This part takes the torque of a servo motor to a large gear wheel that swings a painting robot about its vertical axis. The direction reverses at every stroke.

- Datum: the motor's flange face. The shaft is 32 mm in diameter and 58 mm long. Its key is 10 mm wide, stands 3 mm proud and runs from 9 to 55 mm. A 35 mm shoulder ends at 3 mm. Round it the motor's fixed centring spigot, 114.3 mm in diameter, ends at 4 mm.
- The wheel has 134 teeth of module 2.5 at 20°, between 32 and 52 mm from the datum. Its axis is 207.5 mm from the motor's.
- Peak torque 65 N·m, speed up to 3,000 rpm, in grease.
- Fitted to its motor, it must pass through a 108 mm hole.
- 200 are needed each year.

The centre distance fixes the size: 2 × 207.5 / 2.5 − 134 leaves 32 teeth, with a tip diameter of 85 mm that passes the 108 mm hole.

At 65 N·m the tooth force is 65 / 0.04 = 1,625 N, only about 90 MPa at the root over 20 mm of face. It is constant reversing contact at 3,000 rpm that asks for hard flanks, so I choose 16MnCr5: turned, broached, hobbed and case-hardened, with the bore and flanks ground afterwards.

The teeth run from 30 to 56 mm and overlap the wheel at both sides. Behind them a 52 mm hub reaches back to 6 mm, clear of the motor's shoulder and 2 mm off its fixed spigot, so the part grips 50 mm of shaft. The bore is 31.96 mm, for a shrink fit without play on reversal. A keyway 3.3 mm deep takes the key.

The part in build123d (millimetres):

```python
"""Motor pinion."""

import math
from typing import NamedTuple
from build123d import *

PZ = (0, 0, 1)
NZ = (0, 0, -1)
KEY_HEIGHT = {6: 2.5, 8: 3, 10: 3}  # DIN 6885 keys, over the shaft


def polar(r, n, start=0, about=(0, 0)):
    return at_angles(r, [start + 360 * k / n for k in range(n)], about)


def at_angles(r, angles, about=(0, 0)):
    return [(about[0] + r * math.cos(math.radians(a)), about[1] + r * math.sin(math.radians(a))) for a in angles]


def grid(first, second):
    return [(a, b) for a in first for b in second]


def both(*sizes):
    return [way * size for size in sizes for way in (1, -1)]


def across(axis, level):
    """The plane square to an axis. Its sketch coordinates are (y, z), (x, z) or (x, y)."""
    return {"X": Plane.YZ.offset(level), "Y": Plane.XZ.offset(-level), "Z": Plane.XY.offset(level)}[axis]


def axis_of(out):
    return "XYZ"[[abs(v) for v in out].index(1)]


def on(out, level, spots):
    """Places on the face at that level whose Z points out of it."""
    return [Plane(across(axis_of(out), level).from_local_coords(s), z_dir=out).location for s in spots]


def radial(r, z, angles):
    """Places round Z whose own Z points outward."""
    return [Rot(0, 0, a) * Pos(r, 0, z) * Rot(0, 90, 0) for a in angles]


def corners(points):
    """An outline from its corners (a, b, radius), counter-clockwise, as the circles that it runs round."""
    circles = []
    for before, (a, b, r), after in zip(points[-1:] + points[:-1], points, points[1:] + points[:1]):
        u, v = (Vector(p[0] - a, p[1] - b).normalized() for p in (before, after))
        centre = Vector(a, b) + (u + v) * (r / u.cross(v).length)
        circles.append((centre.X, centre.Y, r if u.cross(v).Z < 0 else -r))
    return circles


def oblong(a0, a1, b0, b1, r):
    return corners([(a0, b0, r), (a1, b0, r), (a1, b1, r), (a0, b1, r)])


def outline(circles, plane=Plane.XY):
    """The face inside a taut line round circles (a, b, radius); a negative radius is a hollow corner."""
    if len(circles) == 1:
        return plane * Face(Wire(Edge.make_circle(circles[0][2], Plane(circles[0][:2]))))
    normals, edges = [], []
    for (a, b, r), (c, d, s) in zip(circles, circles[1:] + circles[:1]):
        normals.append(math.atan2(d - b, c - a) - math.acos((r - s) / math.hypot(c - a, d - b)))
    spot = lambda c, t: (c[0] + c[2] * math.cos(t), c[1] + c[2] * math.sin(t), 0)
    for k, c in enumerate(circles):
        turn = (normals[k] - normals[k - 1]) % math.tau - math.tau * (c[2] < 0)
        edges.append(Edge.make_three_point_arc(*(spot(c, normals[k - 1] + turn * f) for f in (0, 0.5, 1))))
        edges.append(Edge.make_line(spot(c, normals[k]), spot(circles[(k + 1) % len(circles)], normals[k])))
    return plane * Face(Wire(edges))


def section(points):
    """Half the section (r, z) of a turned piece."""
    return Face(Wire.make_polygon([(r, 0, z) for r, z in points]))


def stepped(outer, inner, z0):
    """A section from the steps (diameter, to z) of its outside and of its bore, both starting at z0."""
    sides = []
    for steps in (outer, inner):
        starts = [z0] + [z for _, z in steps]
        sides.append([(d / 2, z) for (d, end), start in zip(steps, starts) for z in (start, end)])
    return sides[0] + sides[1][::-1]


def broken(points, c=0.4):
    """The section with a lead-in chamfer on each square outside edge."""
    out = []
    for p, q, s in zip(points[-1:] + points[:-1], points, points[1:] + points[:1]):
        u, v = Vector(p) - Vector(q), Vector(s) - Vector(q)
        if q[0] and u.normalized().cross(v.normalized()).Z < -0.99 and min(u.length, v.length) > 2.2 * c:
            out += [(q[0] + w.X * c, q[1] + w.Y * c) for w in (u.normalized(), v.normalized())]
        else:
            out.append(q)
    return out


class Ground(NamedTuple):
    """A journal or a bore that is ground after hardening."""
    d: float
    z0: float
    z1: float
    inside: bool = True


class Gear(NamedTuple):
    """Involute teeth of 20 degrees from z0 to z1, one tooth on +X."""
    module: float
    teeth: int
    z0: float
    z1: float
    backlash: float = 0.1

    @property
    def r(self):
        return self.module * self.teeth / 2

    @property
    def tip(self):
        return 2 * (self.r + self.module)


def half_tooth(r, pitch_r, thickness):
    """Half the angle that an involute tooth takes at radius r."""
    involute = lambda a: math.tan(a) - a
    base = pitch_r * math.cos(math.radians(20))
    return thickness / 2 / pitch_r + involute(math.radians(20)) - involute(math.acos(min(base / r, 1)))


def toothed(gear, inside=False):
    """The outline of a spur gear; inside: the room within an internal gear."""
    m = gear.module
    low, high = (gear.r - m, gear.r + 1.25 * m) if inside else (gear.r - 1.25 * m, gear.r + m + 0.01)
    thickness = math.pi * m / 2 + (gear.backlash if inside else -gear.backlash)
    start = max(low, gear.r * math.cos(math.radians(20)))
    flank = [(r, half_tooth(r, gear.r, thickness)) for r in (start, 0.6 * start + 0.4 * high, high)]
    spot = lambda r, a: (r * math.cos(a), r * math.sin(a), 0)
    edges, step = [], math.tau / gear.teeth
    for k in range(gear.teeth):
        for way in (-1, 1):
            edges.append(Edge.make_three_point_arc(*(spot(r, k * step + way * a) for r, a in flank)))
            if start > low:
                edges.append(Edge.make_line(*(spot(r, k * step + way * flank[0][1]) for r in (low, start))))
        edges.append(Edge.make_line(spot(high, k * step - flank[-1][1]), spot(high, k * step + flank[-1][1])))
        edges.append(Edge.make_line(spot(low, k * step + flank[0][1]), spot(low, (k + 1) * step - flank[0][1])))
    return Face(Wire(edges))


def cut_teeth(gear):
    with BuildPart() as gaps:
        extrude(outline([(0, 0, gear.tip / 2 + 1)], across("Z", gear.z0)), gear.z1 - gear.z0, dir=PZ)
        extrude(across("Z", gear.z0) * toothed(gear), gear.z1 - gear.z0, dir=PZ, mode=Mode.SUBTRACT)
    add(gaps.part, mode=Mode.SUBTRACT)


def bar(x0, x1, y0, y1, z0, z1):
    return Solid.make_box(x1 - x0, y1 - y0, z1 - z0, Plane((x0, y0, z0)))


class Motor(NamedTuple):
    """An AC servo motor, its flange at z = 0 and its shaft toward +Z."""
    square: float
    pilot: float
    circle: float
    bolt: int
    flange: float
    stator: float
    brake: float
    length: float
    shaft: float
    shaft_l: float
    key: float

    @property
    def spots(self):
        return polar(self.circle / 2, 4, 45)

    @property
    def plan(self):
        return oblong(*both(-self.square / 2, -self.square / 2), 0.15 * self.square)

    @property
    def plugs(self):
        """The mouths of its power plug and its encoder plug: at the back of a small motor, else on its side."""
        if self.square < 100:
            return on(NZ, -self.length - 10, grid(both(12), (0,)))
        return [radial(self.square / 2 + 2, z, (0,))[0] for z in (-(self.stator + self.brake) / 2, -(self.brake + self.length) / 2)]


MAIN_MOTOR = Motor(176, 114.3, 200, 12, 18, 150, 205, 245, 32, 58, 10)  # 4.4 kW, axes 1 and 2
MOTOR_PINION = Gear(2.5, 32, 30, 56)
PINION_BORE = Ground(MAIN_MOTOR.shaft - 0.04, 6, MOTOR_PINION.z1)  # shrunk on, and keyed
PINION_PROFILE = broken(stepped([(52, MOTOR_PINION.z0), (MOTOR_PINION.tip, MOTOR_PINION.z1)], [(PINION_BORE.d, PINION_BORE.z1)], PINION_BORE.z0))


def key_of(shaft, w, z0, z1, over=0):
    """A DIN 6885 key on the +X side of a shaft, or with over, its way in the hub."""
    return bar(0, shaft / 2 + KEY_HEIGHT[w] + over, -w / 2, w / 2, z0, z1)


with BuildPart() as piece:
    revolve(section(PINION_PROFILE), Axis.Z)
    cut_teeth(MOTOR_PINION)
    add(key_of(MAIN_MOTOR.shaft, MAIN_MOTOR.key, 0, MOTOR_PINION.z1, 0.3), mode=Mode.SUBTRACT)

result = piece.part
```
